- Job: keeps rain and grit out of a robot's telescopic forearm where the inner tube slides out.
- Datum: the outer tube's end face, where a plastic guide with a 60.4 mm bore ends flush; y to the side.
- Pocket: 70 mm in diameter and 6 mm deep, between that face and a collar whose lip has a 62 mm bore. The collar traps the part.
- Inner tube: 60 mm, smooth, hard anodised. It slides 500 mm at 21 mm/s and can't turn. A fork wider than the tube is bonded to its front end.
- A groove runs along the tube on the +y side, 8.16 mm wide and 3 mm deep. It passes through the pocket over the whole stroke and must be closed too.
- Drag should stay small beside a drive force of 2,000 N.
- Mud, light oil, -20 to +50 °C.
- 12 a year, and a spare part.

A standard wiper ring would leave the groove open, as a channel straight into the forearm. This one has a tongue that fills it. As the tube can't turn, the tongue always stays in line.

The shape is flat, so it is cut by laser from 5 mm NBR sheet of 50 Shore A, which stands oil and needs no mould. A worn one is cheap, but a closed ring can't pass the fork, so changing it would mean taking the telescope apart. This ring is cut through once, at its underside, so it goes round the tube when the collar is slid forward. The cut is 0.2 mm wide; in the pocket, the squeezed rubber spreads along the ring and closes it.

The outside fills the 70 mm pocket. The bore is 59 mm, so the rubber presses on the tube by 0.5 mm all round while the tube runs centred. The tongue is 9.2 mm wide against the groove's 8.16, and its tip, 26.5 mm from the axis, presses on the groove's floor by 0.5 mm too.

The guide's bore lets the tube shift by 0.2 mm. With a bore of 59.6 mm, sinking that far would take all the press from the top, and under a tongue that reaches just to the floor, a shift to the side would open up to 0.2 mm. Here such a shift leaves 0.3 mm of press on every side, also on the groove's flanks: (9.2 - 8.16) / 2 - 0.2 = 0.32 mm.

The sheet is thinner than the pocket is deep, because rubber keeps its volume: round the tube the ring takes up 5 x (70² - 59²) / (70² - 60²) = 5.5 mm of the 6 mm. One of 6 mm sheet would need 6.5 mm, and would grip the tube hard. At about 0.3 MPa on 940 mm² and a friction of 0.5, the drag is some 140 N, 7% of the drive force.

The collar's lip and the guide's end support the ring on both faces, so it can't be dragged out with the tube.

CAD program (build123d, mm):

```python
"""Wiper."""

import functools
import math
from build123d import *

INNER_D = 60
KEY_WIDTH = 8
GROOVE = 3
WIPER = 6  # depth of the pocket; the sheet is 1 thinner, as the tube displaces rubber
WAYS = {"+X": (1, 0, 0), "-X": (-1, 0, 0), "+Y": (0, 1, 0), "-Y": (0, -1, 0), "+Z": (0, 0, 1), "-Z": (0, 0, -1)}


def chained(arcs):
    """A face from arcs (start, middle, end) or corners (one point), joined by straight lines."""
    with BuildSketch(mode=Mode.PRIVATE) as sketch:
        with BuildLine():
            for arc, following in zip(arcs, arcs[1:] + arcs[:1]):
                if len(arc) == 3:
                    ThreePointArc(*arc)
                if (Vector(arc[-1]) - Vector(following[0])).length > 1e-6:
                    Line(arc[-1], following[0])
        make_face()
    return sketch.sketch


def outline(*corners):
    """A polygon through corners (a, b) or (a, b, radius)."""
    points, arcs = [Vector(c[:2]) for c in corners], []
    for k, (corner, here) in enumerate(zip(corners, points)):
        if len(corner) == 2 or not corner[2]:
            arcs.append((here,))
            continue
        back, ahead = (points[k - 1] - here).normalized(), (points[(k + 1) % len(points)] - here).normalized()
        half = math.acos(back.dot(ahead)) / 2
        run, rise = corner[2] / math.tan(half), corner[2] / math.sin(half) - corner[2]
        arcs.append((here + back * run, here + (back + ahead).normalized() * rise, here + ahead * run))
    return chained(arcs)


def panel(a0, a1, b0, b1, radius=0):
    return outline((a0, b0, radius), (a1, b0, radius), (a1, b1, radius), (a0, b1, radius))


def disc(radius, centre=(0, 0)):
    with BuildSketch(mode=Mode.PRIVATE) as sketch:
        with Locations(centre):
            Circle(radius)
    return sketch.sketch


def slab(sketch, start, end, axis="Z", mode=Mode.ADD):
    """Extrudes a sketch along an axis; it is drawn in the two other coordinates, in the order x, y, z."""
    plane = {"X": Plane.YZ.offset(start), "Y": Plane.XZ.offset(-start), "Z": Plane.XY.offset(start)}[axis]
    extrude(plane * sketch, amount=end - start, dir=WAYS["+" + axis], mode=mode)


PIECES = {}


def listed(function, **words):
    PIECES[function.__name__.removeprefix("make_").replace("_", " ").capitalize()] = words
    return functools.cache(function)


def made(material, finish, **words):
    return lambda function: listed(function, folder=function.__name__.removeprefix("make_"), material=material, finish=finish, **words)


@made("rubber NBR", "black rubber")
def make_wiper():
    """Its tongue fills the groove; it presses on the tube by 0.5. It is cut through at -x, its underside, to go round the tube. 50 Shore A."""
    with BuildPart() as part:
        slab(disc(35) - (disc(INNER_D / 2 - 0.5) - panel(-KEY_WIDTH / 2 - 0.6, KEY_WIDTH / 2 + 0.6, INNER_D / 2 - GROOVE - 0.5, 35)) - panel(-36, 0, -0.1, 0.1), 0, WIPER - 1)
    return part.part


result = make_wiper()
```
